Between the roller and the litter bin of a sweeper robot stands a wall. Litter flies through it into the bin, and it must hold the bin's sprung flap open while the bin is home.

From the floor (z), the centre plane (x) and the nose (y):
- Side plates: inner faces at x ±218, 3 mm thick, slots 2.9 wide at z 205–230 and 270–295, with their front edges at y 451. The wheels' legs are welded on their outer faces, over the slots, and bring the wall each wheel's moment: at most 390 N, 46 mm out from the wall's end, or 18 N m. Ceiling plate: underside at z 310.
- Bin mouth behind: x ±180, z 47–170, sealed by 12 mm foam on the wall's back. A rubber lip wipes the front above the opening.
- Flap: hinged at y 473, z 42, 136 high, its front face 7.4 ahead of the hinge; open, it leans back 40 degrees and pushes with about 3 N.
- Ramp: two M4 screws at x ±205, z 68.
- Distance sensor: x 150, z 280, 10 mm view, M3 screws 34 apart.

The full bin, about 19 kg, is pushed home against it. 3,000 a year, in a welded frame.

One sheet can be wall, seal face and flap opener together. It is 2.66 mm S235, laser-cut, bent and then located in the frame by two tabs on each side. The wheels' legs cover the slots outside, so the welds run inside, along the tabs on the wall's back, clear of the lip. A wheel's 18 N m, over the 65 mm between the tabs' middles, puts about 280 N on each weld: 6 MPa on 25 mm with a 2 mm throat. Both faces stay flat, for the lip in front and the foam behind.

The portal is 360 mm wide, reaches 166 mm above the floor and is open at the bottom, so no sill of its own stops litter. What remains beside it are two feet, down to z 44, which carry the ramp's screws.

Two fingers, 20 mm wide, hang from the portal's top edge at x ±160 and are bent back to y 549. Their ends meet the flap as the bin slides in and lean it back 40 degrees. They need no separate bracket, and 1.5 N each is nothing for them. But their ends point at any hand that reaches in while the bin is out, and square corners would cut it. So these corners are rounded to 5 mm, which leaves 10 mm of straight end to push the flap, and the fingers' edges are broken by 0.5 mm on the flat blank, before it is bent. Clinch nuts take the ramp's and the sensor's screws, since the far side of each screw is hard to reach once the frame is closed.

The part in OpenSCAD (millimetres):

```openscad
// Bulkhead. A portal between the roller and the bin: the hood's lip wipes its front, and the bin seals on its back.

$fn = 96;
eps = 0.01;

SIDES = [1, -1];  // left, right
SEAT_3 = 4.2;  // holes for self-clinching nuts and standoffs
SEAT_4 = 5.4;
PLATE = 3.04;
SHEET = 2.66;
BEND = 3.2;

FRAME_X = 218;  // inner face of the side plates
FRAME_OUT = FRAME_X + PLATE;
CEILING_Z = 310;
BULKHEAD_Y = 451;
MOUTH_X = 180;
MOUTH_RADIUS = 4;
PORTAL_FOOT = 44;
PORTAL_TOP = 166;
RAMP_SCREWS = [for (side = SIDES) [side * 205, 68]];
FINGER_X = 160;  // they hold the bin's flap open
FINGER_TIP = 549;
FINGER_TOP = 146;
FINGER_WIDTH = 20;
FINGER_RADIUS = 5;
BULKHEAD_TABS = [[205, 230], [270, 295]];
PRESENCE_AT = [150, 280];
PRESENCE_EARS = 17;

function arc(centre, r, from, to, steps = 24) =
    [for (k = [0 : steps]) let (a = from + (to - from) * k / steps)
        centre + r * [cos(a), sin(a)]];

module rect(u0, u1, v0, v1) {
    translate([u0, v0]) square([u1 - u0, v1 - v0]);
}

module holes(spots, d) {
    for (spot = spots) translate(spot) circle(d = d);
}

// The plate's face, in x and z.
module face() {
    difference() {
        union() {
            rect(-FRAME_X, FRAME_X, PORTAL_FOOT, CEILING_Z);
            for (tab = BULKHEAD_TABS) rect(-FRAME_OUT, FRAME_OUT, tab[0], tab[1]);
        }
        offset(r = MOUTH_RADIUS) offset(delta = -MOUTH_RADIUS)
            rect(-MOUTH_X, MOUTH_X, 0, PORTAL_TOP);
        holes([for (side = SIDES) PRESENCE_AT + [side * PRESENCE_EARS, 0]], SEAT_3);
        holes([PRESENCE_AT], 10);
        holes(RAMP_SCREWS, SEAT_4);
    }
}

// The section of a finger, in y and z from the plate's front.
module finger_section() {
    reach = FINGER_TIP - BULKHEAD_Y + eps;
    centre = [SHEET + BEND, FINGER_TOP + BEND];
    polygon(concat(
        [[0, PORTAL_TOP + 1]],
        arc(centre, SHEET + BEND, 180, 270),
        [[reach, FINGER_TOP - SHEET], [reach, FINGER_TOP]],
        arc(centre, BEND, 270, 180),
        [[SHEET, PORTAL_TOP + 1]]
    ));
}

// The fingers' ends point at a hand in the empty bay; their edges are broken by 0.5 before bending.
module finger_plan() {
    hull() {
        translate([-FINGER_WIDTH / 2, -1]) square([FINGER_WIDTH, 1]);
        for (side = SIDES)
            translate([side * (FINGER_WIDTH / 2 - FINGER_RADIUS), FINGER_TIP - BULKHEAD_Y - FINGER_RADIUS])
                circle(FINGER_RADIUS);
    }
}

module finger() {
    intersection() {
        rotate([90, 0, 90])
            linear_extrude(FINGER_WIDTH + 2, center = true) finger_section();
        linear_extrude(PORTAL_TOP + 2) finger_plan();
    }
}

translate([0, BULKHEAD_Y, 0]) union() {
    rotate([90, 0, 0]) translate([0, 0, -SHEET]) linear_extrude(SHEET) face();
    for (side = SIDES) translate([side * FINGER_X, 0, 0]) finger();
}
```
